When a breaker opens on a fault of up to 50 kA, the arc between its contacts must be drawn away, split and cooled. Nine equal plates a pole do this, stacked at a pitch of 3.8 mm across the opening gap. Please design the plate.

Sizes count from the pole's middle (x) and the breaker's middle (y). The contact arm is 8 mm wide. It swings up through the stack, and its end reaches y 67. The contacts themselves lie between y 50 and 64, and gas leaves toward higher y.

Two fibre cheeks carry the stack. They are 1.5 mm thick, their inner faces are at x ±18, and they run from y 49 to 83. Slots can be cut in them wherever you need them. The compartment is 42.7 mm wide at the lowest plate.

The stack is handled as one unit before it goes into the case, so no plate may drop out. With 54 plates in each transfer switch, we need 162,000 a year.

Steel is the first choice here, because a magnetic plate draws the arc toward itself. Nine plates cut it into ten short arcs, each with its own voltage drop at the electrodes.

The plate is 36 × 32 mm, which fills the width between the cheeks. Its notch is 13 wide, so the 8 mm arm passes with 2.5 mm on each side. The notch stays parallel for 16 mm, to y 66, close to the arm's end. Beyond that it narrows to a V, and the arc is led into a closing gap until it meets metal.

At 1.5 mm thick, the plates leave 2.3 mm of air between them for the gas.

Two tabs on each side, 5 mm wide, go through the cheeks. Their ends are staked to 6 mm, so cheeks and plates hold together without screws. They stand 1 mm proud, which leaves 0.8 mm to the compartment's wall.

162,000 a year pays for a blanking die. The plates are zinc plated before staking.

The part in CadQuery (millimetres):

```python
"""Arc plate. The origin is the middle of its underside; y 0 here is y 66 from the breaker's middle."""

import cadquery as cq

SIDES = (-1, 1)
CHUTE_L = 32
CHUTE_W = 36
CHUTE_T = 1.5
CHUTE_NOTCH_W, CHUTE_NOTCH_L, CHUTE_VEE = 13, 17, 8
CHUTE_TAB, CHUTE_TAB_PITCH = 5, 16
CHEEK_T = 1.5


def outline(points, thickness):
    """A plate with (x, y) corners; a third number rounds that corner."""
    body = cq.Workplane("XY").polyline([p[:2] for p in points]).close().extrude(thickness)
    for x, y, radius in (p for p in points if len(p) == 3):
        corner = cq.selectors.NearestToPointSelector((x, y, thickness / 2))
        body = body.edges("|Z").edges(corner).fillet(radius)
    return body


def both_sides(points):
    """The corners of a right half, followed by their mirror images."""
    return points + [(-p[0], *p[1:]) for p in reversed(points) if p[0]]


def pads(places, width, height, thickness):
    return cq.Workplane("XY").pushPoints(places).rect(width, height).extrude(thickness)


def corners(x, y):
    return [(x * sx, y * sy) for sx in SIDES for sy in SIDES]


staked = True

proud, spread = (1, CHUTE_TAB + 1) if staked else (1.2, CHUTE_TAB)
side, end, notch = CHUTE_W / 2, CHUTE_L / 2, CHUTE_NOTCH_W / 2
plate = (
    outline(
        both_sides([
            (0, CHUTE_NOTCH_L + CHUTE_VEE - end, 1),
            (notch, CHUTE_NOTCH_L - end, 3),
            (notch, -end, 1),
            (side, -end, 1),
            (side, end, 1),
        ]),
        CHUTE_T,
    )
    .union(pads(corners(side + CHEEK_T / 2, CHUTE_TAB_PITCH / 2), CHEEK_T, CHUTE_TAB, CHUTE_T))
    # the tabs' ends, spread by staking
    .union(pads(corners(side + CHEEK_T + proud / 2, CHUTE_TAB_PITCH / 2), proud, spread, CHUTE_T))
)

result = plate
```
